Cover the middle of the left flank of a low driverless vehicle, between the neighbouring skirts. y runs along the vehicle from its middle, z up from the floor.

1. The neighbouring skirts end at y = −560.5 and 1300.5. The deck's underside is at z = 291, and the frame's lower edge at z = 50.
2. Frame rails, 40 mm high and centred at z = 70 and 271, have M5 threads at y = −200, 200, 600 and 1000. A post at y = 0 has M5 threads at z = 115.5 and 225.5. Posts at y = ±320 have an M8 thread at z = 170.5.
3. A rubber strip and a safety edge are later screwed on over the two rails, through this part, and must lie flat.
4. A knee or trolley may push with 300 N between the rails.
5. Indoors, visible, 30 a year.

Rubber strip and safety edge need a flat face, so the cover is a flat sheet without folds: laser-cut DC01, which has a good surface for paint.

It is 1859 × 241 mm. That leaves a 1 mm seam at each end and fills the height from the frame's lower edge to the deck.

Between the rails 161 mm is unsupported. A 300 N push at mid-height, spread over an equal width, makes 300 × 161/4 = 12 N m on 107 mm³ at 2 mm thickness: 113 MPa, within soft DC01. At 1.5 mm it would be 200 MPa and might leave a dent.

Eight 5.5 mm holes follow the rails, and their screws also hold the strip and the edge. Two more sit on the middle post, and two 9 mm holes take the M8 bolts.

The part in OpenSCAD (millimetres):

```openscad
// Middle skirt. Its x and y are the vehicle's y and z.

$fn = 96;

SIDES = [-1, 1];  // left, right; or rear, front
SCREW_CLEAR = 5.5;  // M5
BOLT_CLEAR = 9;  // M8
DECK_Z = 295;
SKIRT_GAP = 50;
DECK_T = 4;
SKIRT_T = 2;
SEAM = 1;
TOP = DECK_Z - DECK_T;
SKIRT_H = TOP - SKIRT_GAP;
SKIRT_Z = (TOP + SKIRT_GAP) / 2;
SKIRT_SEAMS = [-560, 1300];
RAIL = 40;
RAIL_ZS = [SKIRT_GAP + RAIL / 2, TOP - RAIL / 2];
SKIRT_BOLT_YS = [-320, 320];
MIDDLE_SCREW_DZ = 55;
RAIL_SCREW_YS = [-200 : 400 : 1000];
eps = 0.1;

y0 = SKIRT_SEAMS[0] + SEAM / 2;
y1 = SKIRT_SEAMS[1] - SEAM / 2;

module hole(y, z, d) {
    translate([y, z, -eps])
        cylinder(d = d, h = SKIRT_T + 2 * eps);
}

difference() {
    translate([y0, SKIRT_GAP, 0])
        cube([y1 - y0, SKIRT_H, SKIRT_T]);

    for (y = RAIL_SCREW_YS, z = RAIL_ZS)
        hole(y, z, SCREW_CLEAR);
    for (s = SIDES)
        hole(0, SKIRT_Z + s * MIDDLE_SCREW_DZ, SCREW_CLEAR);
    for (y = SKIRT_BOLT_YS)
        hole(y, SKIRT_Z, BOLT_CLEAR);
}
```
